Behind a window in a robot's front door sit a depth camera and a code reader, and one housing must hold both and keep rain out of the electronics behind. The datum is the window's centre on the door skin's inner face. The window is an open cut-out of 118 x 89 mm, without a pane, and the 2 mm skin has 3.4 mm holes 52 mm to each side and 51 mm up and down. The camera is 90 x 25 x 25 mm and centred 20 mm up. The reader is 82 x 32 x 27 mm and centred 21 mm down. Both must stay behind the skin. Each has two M3 threads in its back, 45 mm apart and 3.5 mm deep at most. Their USB leads leave to the rear at 49.5 mm to one side, through grommets for a 15 mm hole in a 3 mm wall. Number needed: 20 a year.

A deep tray with posts, holes and recesses, 20 times a year, suits printing in PA12, which needs no mould and is tough enough for screws.

The inside matches the window, 118 x 89 mm, and is 28 mm deep, so the 27 mm reader ends 1 mm behind the skin. The side walls are 2.5 mm. The back is 5 mm thick for a reason: an M3 x 8 screw through it enters the instruments by 3 mm, inside their 3.5 mm limit.

At the two cable holes the back is recessed by 2 mm from inside, 18 mm across. That leaves the 3 mm wall that the grommets need and room for their lips.

Four 9 mm posts stand outside the tray's upper and lower walls, with 2.4 mm pilot holes 10 mm deep for tapping screws through the skin. A 2 mm web parts camera and reader.

Rain comes in through the open window, so the tray must be sealed to the door. A bead of sealant goes on its rim and on the ends of the four posts, whose screw holes lie outside the tray, and a dab under the head of each M3 screw. The camera, the reader and their plugs still get wet, so they must be rainproof types, or the window needs a pane.

The model, in FreeCAD:

```python
"""Camera box. Origin at the window's centre on the door's inner face; +Z is outside and +Y up, so CAMERA_Z and READER_Z are heights along Y."""

import FreeCAD as App
import Part
from FreeCAD import Vector

SIDES = (-1, 1)
CLEAR = {3: 3.4, 4: 4.5, 5: 5.5, 6: 6.6, 8: 9}  # clearance holes by thread
WINDOW = (118, 89)
WINDOW_SCREW = (52, 51)
WINDOW_DEPTH = 28
CAMERA_Z = 20
READER_Z = -21
CAMERA_PITCH = 45
BOX_BACK, BOX_HOLE, BOX_HOLE_X, BOX_WEB = 5, 15, -49.5, 3  # an angled USB plug passes beside the camera's end
DOWN = Vector(0, 0, -1)
FOUR = [(a, b) for a in SIDES for b in SIDES]


def block(x0, x1, y0, y1, z0, z1):
    return Part.makeBox(x1 - x0, y1 - y0, z1 - z0, Vector(x0, y0, z0))


def rounded(x0, x1, y0, y1, z0, z1, radius):
    """A block with its upright edges rounded."""
    box = block(x0, x1, y0, y1, z0, z1)
    return box.makeFillet(radius, [e for e in box.Edges if e.BoundBox.ZLength > 1])


def boss(d, start, way, length):
    return Part.makeCylinder(d / 2, length, Vector(*start), way)


def holes(d, starts, way, depth):
    return [Part.makeCylinder(d / 2, depth, Vector(*start), way) for start in starts]


WINDOW_SCREWS = [(a * WINDOW_SCREW[0], b * WINDOW_SCREW[1]) for a, b in FOUR]

w, h, back = WINDOW[0] / 2, WINDOW[1] / 2, -WINDOW_DEPTH
part = rounded(-w - 2.5, w + 2.5, -h - 2.5, h + 2.5, back - BOX_BACK, 0, 3)
part = part.fuse([boss(9, (u, v, 0), DOWN, 12) for u, v in WINDOW_SCREWS])
part = part.cut(block(-w, w, -h, h, back, 0))
part = part.fuse(block(-w, w, -1, 1, back, -2)).removeSplitter()
part = part.cut(holes(2.4, [(u, v, 0) for u, v in WINDOW_SCREWS], DOWN, 10))
for z in (CAMERA_Z, READER_Z):
    part = part.cut(holes(CLEAR[3], [(s * CAMERA_PITCH / 2, z, back) for s in SIDES], DOWN, BOX_BACK))
    part = part.cut(holes(BOX_HOLE, [(BOX_HOLE_X, z, back)], DOWN, BOX_BACK))
    part = part.cut(holes(BOX_HOLE + 3, [(BOX_HOLE_X, z, back)], DOWN, BOX_BACK - BOX_WEB))  # room for the grommet's lip

result = part.removeSplitter()
Part.show(result)
```
